Needed: the turning platform of a small servo-driven robot arm, 3,000 a year, for indoor use. Take all positions from its centre.

1. A two-armed servo horn lies on top. Its hub is 7 mm across and reaches 3.2 mm down. Two 2 mm screws come up from below into the horn at y = ±13.5 mm. The servo stalls at 0.18 N m.
2. Two upright plates, up to 3.1 mm thick, stand at x = ±21.5 mm. Each has two tabs 5 mm wide and 3 mm long at y = ±6 mm, and an M3 screw from below at y = 0.
3. The underside slides on four supports that cover radii from 28.5 to 32.3 mm. The arm tips the platform with up to 0.08 N m.
4. Two servo leads pass down through it, at x = ±12 mm. Their plugs measure 7.6 x 2.5 mm.
5. Other parts stand 42 mm from the axis.

Everything here is a hole in a flat plate, so the disc is laser-cut from 3 mm plywood and painted black.

Its 35 mm radius covers the supports with 2.7 mm to spare and stays 7 mm clear of the nearest parts. The openings end 24.7 mm from the centre. The ring that slides on the supports is therefore unbroken.

A 7.3 mm hole takes the horn's hub. The two horn screws pass through 2.2 mm holes 27 mm apart. At stall each carries 180 / 27 = 6.7 N.

The tab slots are 3.25 x 5.25 mm, which admits the thickest sheet. A 3.2 mm hole between each pair takes the screw that pulls the upright down.

The lead holes are 9 mm across, because the diagonal of the plug is 8 mm. They leave 3.8 mm of wood towards the hub and 3.4 mm towards the uprights' screw holes.

The model, in FreeCAD:

```python
"""Turntable disc."""

import FreeCAD as App
import Part
from FreeCAD import Vector

PLY = 3
TAB_PLAY = 0.25
M3_HOLE, M2_HOLE = 3.2, 2.2
HUB_HOLE = 7.3
HORN_HOLES = (8.5, 13.5)
DISC_D, LEAD_HOLE, LEAD_HOLE_AT = 70, 9, 12
INSIDE = 40  # between the uprights
FOOT_TAB, FOOT_TAB_AT = 5, 6


def horn_seat(screws=HORN_HOLES, screw_hole=M2_HOLE):
    """Holes for a horn's hub and its two screws."""
    hub = Part.makeCylinder(HUB_HOLE / 2, PLY)
    return hub.multiFuse([Part.makeCylinder(screw_hole / 2, PLY, Vector(x, 0, 0)) for x in screws])


seat = horn_seat((-HORN_HOLES[1], HORN_HOLES[1]))
holes = [seat.rotated(Vector(0, 0, 0), Vector(0, 0, 1), 90)]
tab_x, tab_y = PLY + TAB_PLAY, FOOT_TAB + TAB_PLAY
for side in (-1, 1):
    holes.append(Part.makeCylinder(LEAD_HOLE / 2, PLY, Vector(side * LEAD_HOLE_AT, 0, 0)))
    x = side * (INSIDE + PLY) / 2
    holes.append(Part.makeCylinder(M3_HOLE / 2, PLY, Vector(x, 0, 0)))
    for y in (-FOOT_TAB_AT, FOOT_TAB_AT):
        holes.append(Part.makeBox(tab_x, tab_y, PLY, Vector(x - tab_x / 2, y - tab_y / 2, 0)))

disc = Part.makeCylinder(DISC_D / 2, PLY).cut(holes)

result = disc
Part.show(result)
```
